- The floor of a flat, hollow water head that feeds three jetting pipes.
- Datum: the head's front face, and the axis of the lowest pipe.
- Side walls: inside faces 174.6 apart.
- Front wall: 12.7 thick, behind the datum face.
- Back wall: its inner face is 1,500 aft. The lowest pipe, 165.1 in diameter, comes 20 through it.
- A mounting lug lies under the front of the head. Its top face is 169 above the pipe's axis and reaches 250 aft.
- Pressure: 16 bar of sea water, switched on and off.
- When the tool is lowered, the head's rear lower edge comes close to the ground.
- Yearly need: 4.

The floor has to be high in front, on the lug, and low behind, under the pipe. One plate with two bends does both and leaves no cross weld in a pressurised wall.

The front flat lies on the lug's level and runs to a bend at 270, so the lug has a flat seat over its whole 250. The plate then falls at 32° to 710 and runs level to the back wall, with its top face 15 below the pipe. That leaves room for the pipe's weld and wastes no depth toward the ground.

Pressure bends the plate across its 174.6 width. In 12.7 mm, held at both edges, it sees 1.6 × 174.6² / (2 × 12.7²) = 151 MPa. S355 takes that with a margin for the repeated switching. It is cut, press-bent with inside radii of 35 and 22, and welded between the walls.

CAD program (build123d, mm):

```python
"""Head under, seen from the side: x aft, y up, z across from the middle of its width.

The head's front face is at x = -3400, and the lowest pipe's axis at y = 1115.
"""

import math
from build123d import *

T13 = 12.7
BUSH_FLANGE = 5
GATE_EYE = 500
GATE_Z = 1540
HEAD_HALF = 100
HEAD_Y = (-3400, -1900)


def sin(angle):
    return math.sin(math.radians(angle))


def cos(angle):
    return math.cos(math.radians(angle))


def tan(angle):
    return math.tan(math.radians(angle))


def polar(reach, angle, start=(0, 0)):
    return start[0] + reach * cos(angle), start[1] + reach * sin(angle)


def heading(start, end):
    return math.degrees(math.atan2(end[1] - start[1], end[0] - start[0]))


def line_of(points, closed=True):
    """Lines and arcs through points; a third number rounds that corner."""
    spots, runs = [Vector(p[0], p[1]) for p in points], []
    for k, (point, here) in enumerate(zip(points, spots)):
        if len(point) > 2 and point[2]:
            back, on = (spots[k - 1] - here).normalized(), (spots[(k + 1) % len(spots)] - here).normalized()
            half, radius = back.get_angle(on) / 2, point[2]
            crown = here + (back + on).normalized() * (radius / sin(half) - radius)
            runs.append((here + back * (radius / tan(half)), crown, here + on * (radius / tan(half))))
        else:
            runs.append((here,))
    edges = []
    for k, run in enumerate(runs):
        if len(run) > 1:
            edges.append(Edge.make_three_point_arc(*run))
        following = runs[(k + 1) % len(runs)][0]
        if (closed or k + 1 < len(runs)) and (following - run[-1]).length > 1e-4:
            edges.append(Edge.make_line(run[-1], following))
    return Wire(edges)


def outline(points, mode=Mode.ADD):
    """Adds a closed outline to the sketch."""
    face = Face(line_of(points))
    add(face if face.normal_at().Z > 0 else -face, mode=mode)


def beside(points, gap):
    """The same line, gap to its left; round corners keep their centres."""
    ways, moved = [heading(a, b) for a, b in zip(points, points[1:])], []
    for point, before, after in zip(points, [ways[0], *ways], [*ways, ways[-1]]):
        turn = (after - before + 180) % 360 - 180
        radius = (point[2] - math.copysign(1, turn) * gap,) if len(point) > 2 else ()
        moved.append((*polar(gap / cos(turn / 2), before + turn / 2 + 90, point), *radius))
    return moved


def band(points, thickness):
    """Adds the edge view of a bent plate that lies to the left of points."""
    outline([*points, *reversed(beside(points, thickness))])


GATE_HALF = GATE_EYE / 2 + BUSH_FLANGE + 1
HEAD_Z = (GATE_Z - GATE_HALF, GATE_Z + GATE_HALF)
HEAD_INSIDE = HEAD_HALF - T13
HEAD_UNDER = [(HEAD_Y[0] + T13, HEAD_Z[0]), (-3130, HEAD_Z[0], 35), (-2690, 1005, 35), (HEAD_Y[1], 1005)]

with BuildPart() as part:
    with BuildSketch():
        band(HEAD_UNDER, T13)
    extrude(amount=HEAD_INSIDE, both=True)

result = part.part
```
